Where a robot's wiring harness enters a cast housing, this part closes the opening and holds the conduit's fitting.

- Opening: round, 36 mm, in a machined flat 48 mm square. A rubber gasket, 1 mm when squeezed, lies between.
- Fitting: thread M32 × 1.5, 10 mm long, in the middle of the opening; its hexagon is 38 mm across flats.
- The housing is kept 10 kPa above the booth, and up to 25 kPa in a fault.
- The conduit sways as the arm moves and tugs on the fitting.
- Solvent mist outside.
- Two per robot: 600 a year.

Threading the fitting straight into a casting would need a thick boss and a large fine thread in an expensive piece. A separate plate takes the thread, and if it wears, only the plate is replaced.

It is cut by laser from 5 mm 6061 sheet, 46 mm square with 10 mm corner radii, so that it sits inside the machined flat. The M32 × 1.5 thread gets a little over three turns. The fitting's remaining 5 mm reach through the gasket into the opening.

Pressure hardly loads it: 25 kPa on a 36 mm opening is 25 N. The gasket needs an even squeeze, which four M3 screws on a 48 mm circle give. They stand in the corners, outside the opening, and about 6 mm of metal is left between each hole and the thread.

The heads of cap screws would be in the fitting's way. Its hexagon is 43.9 mm over the corners, which sweep a radius of 21.9 mm, and 5.5 mm heads would reach in to 21.25 mm: the fitting couldn't be turned with the screws in, and where a corner stopped at a screw, that head couldn't seat. So the four holes have 90° countersinks, 6.7 mm wide, on the outer face, for M3 × 10 flat-head screws that lie flush and go in before the fitting. At that face, each countersink leaves 4.6 mm of metal to the thread and 1 mm to the plate's rounded corner.

The model, in CadQuery:

```python
"""Port plate."""

import cadquery as cq

M = 3
CLEAR = 3.4
FLAT_HEAD_D = 2.24

GLAND_D = 32
PORT_PLATE = 46
PORT_PLATE_R = 10
PORT_PLATE_T = 5
PORT_PCD = 48

result = (
    cq.Workplane("XY")
    .rect(PORT_PLATE, PORT_PLATE)
    .extrude(PORT_PLATE_T)
    .edges("|Z")
    .fillet(PORT_PLATE_R)
    .faces(">Z")
    .workplane(origin=(0, 0, PORT_PLATE_T))
    .hole(GLAND_D)
    .polarArray(PORT_PCD / 2, 45, 360, 4)
    .cskHole(CLEAR, FLAT_HEAD_D * M, 90)  # flush, as the fitting's hexagon turns over them
)
```
